Two plastic covers sit side by side on a flat machined face of a robot's forearm, and dust, paste and oil must stay out. Design what seals them. x runs along the forearm from the elbow axis, y across it.

- First cover: x = 200 to a slanted end from (338, −38) to (310, 38). At x = 200 it spans y = ±33, with 14 mm corners.
- Second cover: starts 1 mm further on and ends at x = 404, y = ±38, with 37 mm corners. Sealant fills the joint between the two.
- Rims are about 2.5 mm wide.
- M3 screws: (210, ±22), (300, −29), (282, 29), (326, 28), (350, −31), (391, 8).
- Keep clear: a 40 mm cable hole at x = 250 and a 47 mm bearing bore at x = 360, both at y = 0.
- The covers are set 1.2 mm above the face.
- 12 a year.

Two separate gaskets would meet under the joint between the covers, just where a leak is likeliest. I run one piece under both, so that only the joint above it needs sealant.

It is cut flat from 1.5 mm NBR sheet, which stands oil and paste. Squeezed to 1.2 mm it gives up a fifth, enough to seal without bulging from under narrow rims. At this number a knife on a plotter does it and no mould is needed.

The outline follows both covers' outer edges. I leave the middle in place instead of cutting a thin ring. A full sheet keeps its shape in the hand and lines up by seven screw holes, 3.4 mm each, one at each screw place in the brief; without them the M3 screws couldn't pass the sheet. Besides these, only two openings are cut: 46 mm over the cable hole and 49 mm over the bearing bore. The edges then stay back from the cables and the turning parts. The narrowest web, between a screw hole and the outer edge, is about 5 mm.

The part in OpenSCAD (millimetres):

```openscad
// Side gasket. One gasket under side cover and wrist cover; the joint between the two is closed with sealant.

$fn = 96;

FOREARM = 360;
BEND_MOTOR = 250;
SUPPORT = [35, 47, 7];
GASKET_T = 1.5;

HARNESS_HOLE = 40;
SCREW_HOLE = 3.4;  // clears M3

// corners (x, y, radius), counterclockwise
OUTLINE = [
    [200, -33, 14], [339, -38, 0], [404, -38, 37],
    [404, 38, 37], [311, 38, 0], [200, 33, 14]
];

// the screws of both covers pass through
SIDE_COVER_SCREWS = [[210, -22], [210, 22], [300, -29], [282, 29]];
WRIST_COVER_SCREWS = [[326, 28], [350, -31], [391, 8]];

function xy(c) = [c[0], c[1]];
function unit(v) = v / norm(v);

// Points of one convex corner, rounded by its third number.
function corner(before, c, after) =
    c[2] == 0 ? [xy(c)] :
    let (
        r = c[2],
        u = unit(xy(before) - xy(c)),
        v = unit(xy(after) - xy(c)),
        half = acos(u * v) / 2,
        centre = xy(c) + unit(u + v) * r / sin(half),
        start = xy(c) + u * r / tan(half) - centre,
        from = atan2(start[1], start[0]),
        sweep = 180 - 2 * half,
        steps = ceil($fn * sweep / 360)
    )
    [for (i = [0 : steps])
        centre + r * [cos(from + sweep * i / steps), sin(from + sweep * i / steps)]];

module outline(corners) {
    n = len(corners);
    polygon([
        for (i = [0 : n - 1])
            each corner(corners[(i + n - 1) % n], corners[i], corners[(i + 1) % n])
    ]);
}

linear_extrude(GASKET_T)
    difference() {
        outline(OUTLINE);

        translate([BEND_MOTOR, 0]) circle(d = HARNESS_HOLE + 6);
        translate([FOREARM, 0]) circle(d = SUPPORT[1] + 2);

        for (p = concat(SIDE_COVER_SCREWS, WRIST_COVER_SCREWS))
            translate(p) circle(d = SCREW_HOLE);
    }
```
